Glued trim and flat panels are to be loosened with a hand-held induction heater. It needs a plug-in coil with one side that lies flat on the work.

Distances are back from the front of the tool's nose.

- Sockets: two parallel round bores, 4.2 mm, at 17 mm centres, from 6.5 to 36 mm. They take bare legs 3 to 4 mm thick.
- Nose: round, 64 mm across, centred between the sockets.
- Clamping: an M5 thumbscrew at 25.5 mm presses each leg toward the other with about 500 N.
- Pull: 50 N straight out of the sockets, shared by both legs.
- Current: about 150 A at 36 kHz, for up to five minutes.
- Insulation: a glass-braid sleeve, 0.7 mm thick, goes over the conductor outside the nose.
- Surroundings: hot steel, garage dirt, no water cooling.
- We supply one with each tool and expect to make 3,000 a year.

Flat work calls for a flat spiral, bent from one length of soft copper wire so that there is no joint to heat up. At 36 kHz the current keeps to the outer √(1.7e-8 / (π x 36,000 x 4πe-7)) = 0.35 mm, so surface counts. I take 4 mm wire, the thickest that the sockets accept.

Seven half circles shrink from 31.5 to 15 mm radius and make a coil 67 mm across. Their 5.5 mm pitch just clears the sleeve, which is 5.4 mm over the wire. The inner end rises 5.5 mm and returns over the back of the turns, which leaves the working side flat.

With straight legs, the coil can't lie flat on a panel that runs on under the tool. Its sleeved working side is then 2.75 + 2.7 = 5.45 mm from the tool's axis, but the nose reaches 32 mm, so the nose is in the way by 26.5 mm. Both legs therefore have a 20° bend away from the work, 115 mm ahead of the nose. The nose then clears the panel by 115 sin 20° + 5.45 - 32 cos 20° = 15 mm.

The legs are 16.8 mm apart, so they rest on the bores' inner sides, where the screws push them. As they leave at two levels, the spiral is also turned asin(5.5 / 16.8) = 19° about the tool's axis from the legs' plane. They enter the bores by 28.5 mm, 1 mm short of the bottom. Their hold when hot and five minutes of heating are to be tested.

CAD program (CadQuery, mm):

```python
"""Work coil."""

from math import asin, cos, degrees, radians, sin
import cadquery as cq

BORE_Z = 8.5
BORE_D = 4.2
WIRE_D = 4
COIL_PITCH = 5.5
COIL_AT = (-159, 1)
COIL_EYE = 15
HALF_TURNS = 7
COIL_ENTRY = 50
LEG_TIP = 35
LEG_KINK = 2
LEG_BEND_R = 20
LEG_BEND_X = -115
LEG_BEND = 20  # degrees, away from the work
LEG_Z = BORE_Z - (BORE_D - WIRE_D) / 2
COIL_TWIST = degrees(asin(COIL_PITCH / 2 / LEG_Z))


def leg_point(x, y, z):
    """A point of the legs behind their bend, as seen from the flat coil."""
    c, s = cos(radians(LEG_BEND)), sin(radians(LEG_BEND))
    return cq.Vector(LEG_BEND_X + (x - LEG_BEND_X) * c - z * s, y, (x - LEG_BEND_X) * s + z * c)


def coil_path():
    """The wire's middle line: in along one leg, inward clockwise by half turns, the last of them rising over the others, and out along the other leg."""
    (x, y), z, step = COIL_AT, COIL_PITCH / 2, COIL_PITCH / 2
    leg, outer = LEG_Z * cos(radians(COIL_TWIST)), COIL_EYE + HALF_TURNS * step
    c, s = cos(radians(COIL_ENTRY)), sin(radians(COIL_ENTRY))
    entry = cq.Vector(x + outer * c, y + step - outer * s, -z)
    knee = entry + cq.Vector(11 * s, 11 * c, 0)

    mitre = z * sin(radians(LEG_BEND)) / (1 + cos(radians(LEG_BEND)))  # keeps the legs' two levels apart through the bend
    leg_in = [leg_point(LEG_TIP, -leg, -z), leg_point(LEG_KINK, -leg, -z), cq.Vector(LEG_BEND_X + mitre, knee.y, -z), knee, entry]
    edges = cq.Wire.makePolygon(leg_in).fillet(LEG_BEND_R).Edges()

    at = cq.Vector(x, y + step - outer, -z)
    edges.append(cq.Edge.makeTangentArc(entry, entry - knee, at))
    for k in range(HALF_TURNS):
        way, rise = (-1) ** k, COIL_PITCH * (k == HALF_TURNS - 1)
        start, at = at, at + cq.Vector(0, way * 2 * (outer - (k + 1) * step), rise)
        edges.append(cq.Edge.makeTangentArc(start, cq.Vector(-way, 0, 0), at))

    leg_out = [at, cq.Vector(LEG_BEND_X - mitre, at.y, z), leg_point(LEG_KINK, leg, z), leg_point(LEG_TIP, leg, z)]
    edges += cq.Wire.makePolygon(leg_out).fillet(LEG_BEND_R).Edges()
    # Drawn with the coil level, then turned to bring the legs in line with the sockets
    return cq.Wire.assembleEdges(edges).rotate(cq.Vector(LEG_BEND_X, 0, 0), cq.Vector(LEG_BEND_X, 1, 0), LEG_BEND)


path = coil_path()
coil = (
    cq.Workplane("YZ", origin=path.startPoint().toTuple())
    .circle(WIRE_D / 2)
    .sweep(cq.Workplane(obj=path), transition="transformed")
)

result = coil
```
